- The nose of a robotic mouse is its push-button, and spreads the light of a lamp on the board behind it.
- Datum: centre of the shells' front face; x forward, z up.
- Guide, split between the two shells: opening 8.2 x 4.7 mm, corners R1.2, from x = 0 back to -3.
- Board: underside at z = 0, front edge at x = -5.2, 11 mm wide there. It is fitted after the nose and should keep it in place while the upper shell is off.
- Switch under the board: button face at x = -4.85, centre 0.68 below the datum. It may need 0.65 mm of nose travel to click.
- A rubber pad, 5.78 x 2.28 x 1.3 mm, is pressed into a pocket in the nose's back. Its nib stands 0.55 mm out of the pocket, touches the button and presses the switch.
- Worst load: 100 N straight back, which must not reach the switch.
- 200,000 a year.

The piece must pass light and take knocks, so it is moulded in a translucent ABS. The ball is 11 mm across. A flat-sided stem, 7.8 x 4.3 mm, slides with 0.2 mm of play all round and can't turn in the guide.

The ball's back is cut to a flat shoulder 0.7 mm ahead of the shells. That allows the 0.65 mm the click may need, and then the shells take the blow instead of the switch. A flange 9.2 mm across lies behind the guide and keeps the nose from coming out.

Two prongs reach 1.7 mm under the board, which holds the nose down while the upper shell is off.

A solid ball would sink as it cools, so two holes run in from the back. The web left between them backs the rubber pad in its pocket. The mould parts at the equator, and a slide forms holes and pocket from behind.

The holes lessen the sinking but don't end it: about 4.3 mm of solid plastic is left above and below them, and 3.5 mm is the usual most for ABS. The ball may still show a shallow dent or hold a void. So the gate must feed the ball itself, not the thin walls of the stem, and the pressure must be held until the gate freezes.

The model, in CadQuery:

```python
"""Nose. Its origin is the ball's centre, 3.9 mm ahead of the brief's datum.

Sizes that end in _X are counted from a point 36.1 mm behind that datum.
"""

import math

import cadquery as cq

DRAFT = 1
FINE_DRAFT = 0.6
PLAY = 0.1
TIP_X = 36.1
NOSE_WALL_X = 33.1
NOSE_X, NOSE_D = 40, 11
NOSE_TRAVEL = 0.7  # it clicks at 0.45 +- 0.2, and the bumper takes the rest
STEM_W, STEM_H, STEM_R = 7.8, 4.3, 1
NOSE_FLANGE_D, NOSE_FLANGE_T, NOSE_FLANGE_LEAD = 9.2, 1.2, 0.3
PRONG_Y, PRONG_L, PRONG_T = 3.65, 2.6, 1.1
BUMPER_WIDTH, BUMPER_H, BUMPER_R, BUMPER_T = 5.7, 2.2, 0.9, 1.3
NOSE_CORE_W, NOSE_CORE_H, NOSE_CORE_X = 2, 1.9, 43.8


def pair(x, y):
    return [(x, y), (x, -y)]


NOSE_FLANGE_X = NOSE_WALL_X - PLAY
NOSE_BACK_X = NOSE_FLANGE_X - NOSE_FLANGE_T


def rounded_rect(width, height, radius):
    return cq.Sketch().rect(width, height).vertices().fillet(radius)


def split_block(x0, x1, half_width, reach, draft=DRAFT):
    """A block that narrows both ways from its parting at the height 0."""
    return (
        cq.Workplane("XY")
        .moveTo((x0 + x1) / 2, 0)
        .rect(x1 - x0, 2 * half_width)
        .extrude(reach, taper=draft)
        .mirror("XY", union=True)
    )


def nose_cores(past=1):
    """The bumper's pocket, and two holes that hollow the nose; the web between them backs the bumper."""
    length = NOSE_CORE_X - NOSE_BACK_X
    growth = length * math.tan(math.radians(FINE_DRAFT))
    back = rounded_rect(NOSE_CORE_W + 2 * growth, NOSE_CORE_H + 2 * growth, 0.8 + growth)
    front = rounded_rect(NOSE_CORE_W, NOSE_CORE_H, 0.8)
    cores = (
        cq.Workplane("YZ")
        .workplane(offset=NOSE_BACK_X + BUMPER_T - NOSE_X)
        .placeSketch(rounded_rect(BUMPER_WIDTH, BUMPER_H, BUMPER_R))
        .extrude(-BUMPER_T - past)
    )
    for y in (NOSE_CORE_W / 2 + 0.65, -NOSE_CORE_W / 2 - 0.65):
        core = (
            cq.Workplane("YZ", origin=(NOSE_BACK_X - NOSE_X, y, 0))
            .placeSketch(back, front.moved(cq.Location(cq.Vector(0, 0, length))))
            .loft(ruled=True)
        )
        cores = cores.union(core)
    return cores


shoulder = TIP_X + NOSE_TRAVEL + 0.01 - NOSE_X
flange = NOSE_FLANGE_X - NOSE_X

ball = cq.Workplane("YZ").sphere(NOSE_D / 2).intersect(split_block(shoulder, NOSE_D, NOSE_D, NOSE_D))

stem = (
    cq.Workplane("YZ")
    .workplane(offset=flange - 0.2)
    .placeSketch(rounded_rect(STEM_W, STEM_H, STEM_R))
    .extrude(-flange - 1)
)

collar = (
    cq.Workplane("XY")
    .polyline([
        (flange - 2, 0),
        (flange + 1, 0),
        (flange + 1, NOSE_FLANGE_D / 2 - NOSE_FLANGE_LEAD - 1),
        (flange - NOSE_FLANGE_LEAD, NOSE_FLANGE_D / 2),
        (flange - 2, NOSE_FLANGE_D / 2),
    ])
    .close()
    .revolve(360, (0, 0, 0), (1, 0, 0))
    .intersect(split_block(flange - NOSE_FLANGE_T, flange, NOSE_D, NOSE_D / 2))
)

# Two prongs reach under the board, which keeps the nose in its seat while the shells are open
prong_length = PRONG_L + NOSE_FLANGE_T / 2
prongs = (
    cq.Workplane(cq.Plane(origin=(0, 0, -PLAY), xDir=(1, 0, 0), normal=(0, 0, -1)))
    .pushPoints(pair(NOSE_BACK_X - NOSE_X - PRONG_L + prong_length / 2, PRONG_Y))
    .rect(prong_length, PRONG_T)
    .extrude(PRONG_T, taper=DRAFT)
)

result = ball.union(stem).union(collar).union(prongs).cut(nose_cores())
```
